The electrics cabinet of a site robot has a lift-off lid, and rain and splashed slurry must stay out (IP54). We need its seal, 200 a year.

The cabinet's top is 278 mm (x) by 490 mm (y) outside. Folded rims form a land 20 mm wide along the two edges at the ends of x, and 22 mm wide along the two at the ends of y. At each of the four corners a slot 3 mm wide parts the two rims. It crosses the 20 mm land, and goes on through the end wall to 8 mm below the land. The lid is 2 mm sheet, with a skirt that hangs 1 mm outside the cabinet.

From the middle of the top, eight lid screws stand at x −81 and 104 with y ±233, and at x ±128 with y ±80. Each has a spacer of 8 mm diameter that stops the lid 4 mm above the land. Between screws the rim runs free for up to 200 mm, measured round the corner.

Wide spacing of the screws on thin sheet is the difficulty: between them the lid can bow, and the rims come from several folded pieces. The seal must be thick and soft. Closed-cell foam 6 mm thick in the 4 mm gap is squeezed by a third, and has 2 mm in hand before it loses contact.

The outline is 274 × 486 mm, 2 mm inside the cabinet's edge, so that squeezed foam doesn't bulge into the skirt's 1 mm gap. The opening is 238 × 446 and ends level with the inner edges of the rims. That makes the frame 18 and 20 mm wide, which leaves foam on both sides of every screw.

Eight 8 mm holes take the spacers, which in turn keep the frame in place. It is laser cut in one piece, so the frame itself has no joint at the corners to leak. But it can't close the slots between the rims there: the foam can swell into them by 2 mm at most, and they are 8 mm deep in the wall, so water and dust would get in under it. So we ask the cabinet's designer to have all four slots filled with polyurethane sealant, over the full 8 mm in the wall and flush with the land along its 20 mm, and cured before the gasket is laid. IP54 depends on it. The foam then bears on a closed land where the slots were, and the gasket keeps its plain shape.

The model, in CadQuery:

```python
"""Lid gasket, at its free thickness: it reaches 1 mm into the land and 1 mm into the lid.

The middle of the cabinet's top, at the height of the land, is at x = 91, y = 0, z = 452.
The slots between the cabinet's rims must be filled with sealant before the gasket is laid; it belongs to the cabinet, and isn't drawn.
"""

import cadquery as cq

SIDES = (-1, 1)  # near and far, or front and rear
CAB_X, CAB_HALF, CAB_TOP, CAB_T, CAB_RIM, CAB_RETURN = (-48, 230), 245, 452, 2, 22, 20
LID_TOP = 458
GASKET_T, LID_GAP = 6, LID_TOP - CAB_T - CAB_TOP  # spacers stop the lid when the foam is squeezed by a third
GASKET_Z = CAB_TOP - (GASKET_T - LID_GAP) / 2


def both(half):
    return (-half, half)


def frame(us, vs, radius=2):
    """A rectangular plate with round corners, as thick as the gasket."""
    return (
        cq.Workplane("XY", origin=((us[0] + us[1]) / 2, (vs[0] + vs[1]) / 2, GASKET_Z))
        .rect(us[1] - us[0], vs[1] - vs[0])
        .extrude(GASKET_T)
        .edges("|Z")
        .fillet(radius)
    )


LID_SCREW_AT = [(x, s * (CAB_HALF - 12)) for s in SIDES for x in (10, 195)] + [(x - e * 11, y) for e, x in zip(SIDES, CAB_X) for y in both(80)]

screw_holes = cq.Workplane("XY", origin=(0, 0, GASKET_Z)).pushPoints(LID_SCREW_AT).circle(4).extrude(GASKET_T)

gasket = (
    frame((CAB_X[0] + 2, CAB_X[1] - 2), both(CAB_HALF - 2), 4)
    .cut(frame((CAB_X[0] + CAB_RETURN, CAB_X[1] - CAB_RETURN), both(CAB_HALF - CAB_RIM), 4))
    .cut(screw_holes)
)

result = gasket
```
